- Lower half of the clamp that holds a small quadcopter's four arms; it also carries the feet of the camera cage.
- Datum: craft centre, x left, y aft, z up from the ground.
- The arms lie on top at z 3, along the diagonals, each 10 mm wide. M3 threads above them are at (±10, ±10) and (±20, ±20).
- The two cage feet also stand at z 3, each 5 mm wide, from y -52.6 to -41, with M3 threads at (±13.9, -47.8).
- Each rotor pulls up with 5 N, 80 mm from the centre. The arm then presses down with about 12 N near its inner screw.
- The craft lands on concrete and wet grass. Nothing may reach the ground at z 0.
- Weight and cost both count.
- 1,500 a year.

There are only 3 mm between the arms and the ground, so the plate has to be thin and its screws must end flush. I rout it from 2 mm phenolic laminate, which leaves 1 mm of air and needs no tooling. Carbon would be stiffer but dearer, and 12 N at a supported screw is a light load.

All ten holes are 3.2 mm, countersunk from below to 6.72 mm at 90 degrees. The countersink is 1.76 mm deep and leaves a land of only 0.24 mm, so the plate can hardly be thinner with these heads.

The outline follows the loads. Four lobes reach about 34 mm out along the diagonals to support the arms. Between them the sides are cut back to a waist about 26 mm wide. Two prongs run forward to the cage feet, with a 20 mm gap between them. All countersinks are on one face, so the sheet is routed with that face up.

CAD program (build123d, mm):

```python
"""Bottom plate. Its underside is drawn on z = 0; on the craft it lies 1 mm above the ground."""

import math
from build123d import *

PLATE_T = 2
M3_CLEAR = 3.2
M3_SINK = 6.72
STACK_PITCH, ROOT_PITCH = 20, 40  # 20 x 20 M3 board pattern; outer arm screws
CAGE_X = 13.9
CAGE_Y = -47.8
WAIST = [(25.6, -21.6, 4.5), (24.6, -16.3, 4.5), (15.2, -6.7, 8), (13, -1.5, 4), (13.9, 5.5, 6), (25.2, 17.1, 6), (25.6, 22.4, 4.5)]
FORK_X, FORK_END = 10.1, -33.3
BOTTOM_PLATE = [(FORK_X, FORK_END, 10), (FORK_X, -50, 1.5), (CAGE_X, -52.4, 1.5), (17.7, -50, 1.5), (17.9, -36, 30), (21.6, -26.2, 10), *WAIST, (20.6, 26.6, 4.5), (10, 17, 20)]


def both_sides(half):
    """A closed outline from its half on +x."""
    return [*half, *((-c[0], *c[1:]) for c in reversed(half) if c[0])]


def outline(corners, grow=0):
    """A face through the corners, each rounded by its radius; grow moves its edges outward."""
    spots = [Vector(c[0], c[1]) for c in corners]
    hand = math.copysign(1, sum(a.cross(b).Z for a, b in zip(spots, spots[1:] + spots[:1])))
    bends = []
    for k, corner in enumerate(corners):
        into, out = (spots[k] - spots[k - 1]).normalized(), (spots[(k + 1) % len(spots)] - spots[k]).normalized()
        turn = math.atan2(into.cross(out).Z, into.dot(out))
        tip = spots[k] + Vector((into + out).Y, -(into + out).X) * (hand * grow / (1 + into.dot(out)))
        radius = max(corner[2] + grow * math.copysign(1, turn * hand), 0) if len(corner) > 2 else 0
        leg = radius * math.tan(abs(turn) / 2)
        crown = tip + (out - into).normalized() * (radius / math.cos(turn / 2) - radius) if leg > 1e-6 else None
        bends.append((tip - into * leg, crown, tip + out * leg, out))
    edges = []
    for (start, crown, end, out), following in zip(bends, bends[1:] + bends[:1]):
        if crown:
            edges.append(Edge.make_three_point_arc(start, crown, end))
        assert (following[0] - end).dot(out) > -1e-6, f"radii overlap at {end}"
        if (following[0] - end).length > 1e-6:
            edges.append(Edge.make_line(end, following[0]))
    face = Face(Wire(edges))
    return face if face.normal_at().Z > 0 else -face


def pattern(pitch, y=0):
    return [(sx * pitch / 2, y + sy * pitch / 2) for sx, sy in ((1, -1), (-1, -1), (-1, 1), (1, 1))]


def pair(x, *rest):
    return [(x, *rest), (-x, *rest)]


ROOT_HOLES = pattern(STACK_PITCH) + pattern(ROOT_PITCH)

with BuildPart() as plate:
    extrude(outline(both_sides(BOTTOM_PLATE)), PLATE_T)
    with Locations(Plane.XY.rotated((0, 180, 0))), Locations(*ROOT_HOLES, *pair(CAGE_X, CAGE_Y)):
        CounterSinkHole(M3_CLEAR / 2, M3_SINK / 2, counter_sink_angle=90)

result = plate.part
```
